A trolley wheel slides onto its shaft and must stay there until a button on the hub is pressed. This plate does the holding.

- Shaft 15 mm, with a groove 2.2 mm wide and 12 mm across its floor.
- The plate slides at right angles to the shaft in a hub slot of 21.3 x 2.3 mm, which ends 13 mm beyond the axis on the side away from the button.
- A spring pushes it toward the button; 2 mm of travel back must free the shaft.
- A fixed 6 mm spacer stands through it, 21 mm from the axis on the button's side.
- The button is moulded onto its outer end. At rest the button's base is 34.6 mm from the axis, and it is 8 mm high.
- Side load from the wheel: 115 N.
- Wet, muddy, and never greased.
- 10,000 a year.

A flat 2 mm plate fits the groove with 0.2 mm to spare, and its whole outline can be pierced and blanked in one die. 304 stainless needs no coating that sliding would wear off.

The hole is 16.2 mm, larger than the shaft, and sits 2.1 mm toward the button. At rest its far edge therefore lies 6 mm from the axis, on the groove's floor, with 1.5 mm of shaft in front of it. Pushed 2 mm, the hole is nearly central and clears the shaft all round. Beside the hole 2.4 mm of metal remains, still more than the plate's thickness, so it blanks cleanly.

A slot 6.3 mm wide rides on the spacer and allows the 2 mm with 0.45 mm over at each end. The outer end flares from 10 to 14 mm as a dovetail, which the button's plastic cannot slip off. Tumbling takes off the burr.

The part in build123d (millimetres):

```python
"""Latch plate. Its dovetail holds the button; the keeper's spacer stands in its slot."""

import math
from build123d import *

DRAFT = 1  # mouldings
LATCH_THICK = 2
LATCH_WIDTH = 21
LATCH_GROOVE_D = 12
LATCH_HOLE = 16.2
LATCH_TRAVEL = 2
LATCH_SCREW_R = 21
BUTTON_R = 34.6
BUTTON_HIGH = 8


def both_sides(half):
    return [*half, *((p[0], -p[1], *p[2:]) for p in reversed(half))]


def oblong(x0, x1, y0, y1, radius=0):
    return [(x0, y0, radius), (x1, y0, radius), (x1, y1, radius), (x0, y1, radius)]


def polar(r, angle, about=(0, 0)):
    return about[0] + r * math.cos(math.radians(angle)), about[1] + r * math.sin(math.radians(angle))


def swung(points, angle, about=(0, 0)):
    """The points turned about the origin, which then moves to about."""
    return [(*polar(p[1], angle + 90, polar(p[0], angle, about)), *p[2:]) for p in points]


def strip(a, b, width, round_ends=False):
    over = width / 2 * round_ends
    angle = math.degrees(math.atan2(b[1] - a[1], b[0] - a[0]))
    return swung(oblong(-over, math.dist(a, b) + over, -width / 2, width / 2, over), angle, a)


def corners(points):
    """Each corner with its radius and the directions in and out of it."""
    spots = [Vector(p[0], p[1]) for p in points]
    return [(p, points[k][2] if len(points[k]) > 2 else 0, (p - spots[k - 1]).normalized(), (spots[(k + 1) % len(spots)] - p).normalized())
            for k, p in enumerate(spots)]


def inset(points, by):
    hand = math.copysign(1, sum(a[0] * b[1] - b[0] * a[1] for a, b in zip(points, [*points[1:], points[0]])))
    moved = []
    for p, radius, a, b in corners(points):
        q = p + Vector(-a.Y - b.Y, a.X + b.X) * (hand * by / (1 + a.dot(b)))
        moved.append((q.X, q.Y, radius and max(radius - by * hand * math.copysign(1, a.cross(b).Z), 0.3)))
    return moved


def outline(points, z=0, plane=Plane.XY):
    bends = []
    for p, radius, a, b in corners(points):
        half = math.radians(a.get_angle(b)) / 2
        crest = p + (b - a).normalized() * (radius / math.cos(half) - radius) if radius else None
        bends.append((p - a * (radius * math.tan(half)), crest, p + b * (radius * math.tan(half))))
    edges = []
    for (start, crest, end), (onward, _, _) in zip(bends, [*bends[1:], bends[0]]):
        if crest is not None:
            edges.append(Edge.make_three_point_arc(start, crest, end))
        if (onward - end).length > 1e-5:
            edges.append(Edge.make_line(end, onward))
    return Face(Wire(edges)).moved(plane.offset(z).location)


def slope(angle):
    return math.tan(math.radians(angle))


def lofted(*levels, plane=Plane.XY):
    """The solid through outlines (z, points)."""
    return Solid.make_loft([outline(points, z, plane).outer_wire() for z, points in levels], ruled=True)


def prism(points, z0, z1, draft=DRAFT, plane=Plane.XY):
    """It has its size at z0 and narrows toward z1."""
    if draft:
        return lofted((z0, points), (z1, inset(points, abs(z1 - z0) * slope(draft))), plane=plane)
    return Solid.extrude(outline(points, z0, plane), plane.z_dir * (z1 - z0))


def peg(at, d, z0, z1, draft=DRAFT, plane=Plane.XY):
    foot = Plane(plane.from_local_coords((at[0], at[1], z0)), plane.x_dir, plane.z_dir * (z1 - z0))
    high = abs(z1 - z0)
    return Solid.make_cone(d / 2, d / 2 - high * slope(draft), high, foot) if draft else Solid.make_cylinder(d / 2, high, foot)


def pad(points, z0, z1, draft=DRAFT, plane=Plane.XY, mode=Mode.ADD):
    add([prism(p, z0, z1, draft, plane) for p in (points if isinstance(points[0], list) else [points])], mode=mode)


def pocket(points, z0, z1, draft=DRAFT, plane=Plane.XY):
    pad(points, z0, z1, draft, plane, Mode.SUBTRACT)


def boss(places, d, z0, z1, draft=DRAFT, plane=Plane.XY, mode=Mode.ADD):
    add([peg(at, d, z0, z1, draft, plane) for at in places], mode=mode)


def hole(places, d, z0, z1, draft=0, plane=Plane.XY):
    boss(places, d, z0, z1, draft, plane, Mode.SUBTRACT)


LATCH_OFFSET = LATCH_HOLE / 2 - LATCH_GROOVE_D / 2
LATCH_TANG, LATCH_TIP, LATCH_HEEL = 12, BUTTON_R + BUTTON_HIGH - 2.2, -10.5
LATCH_EDGE = both_sides([(LATCH_TIP, LATCH_TANG / 2 + 1, 0.6), (BUTTON_R, LATCH_TANG / 2 - 1, 0.3), (BUTTON_R, LATCH_WIDTH / 2, 0.3), (LATCH_HEEL, LATCH_WIDTH / 2, 3)])
KEEPER_SLOT = ((LATCH_SCREW_R - 0.3, 0), (LATCH_SCREW_R + LATCH_TRAVEL + 0.3, 0), 6.3)

with BuildPart() as plate:
    pad(LATCH_EDGE, 0, LATCH_THICK, 0)
    pocket(strip(*KEEPER_SLOT, True), 0, LATCH_THICK, 0)
    hole([(LATCH_OFFSET, 0)], LATCH_HOLE, 0, LATCH_THICK)

result = plate.part
```
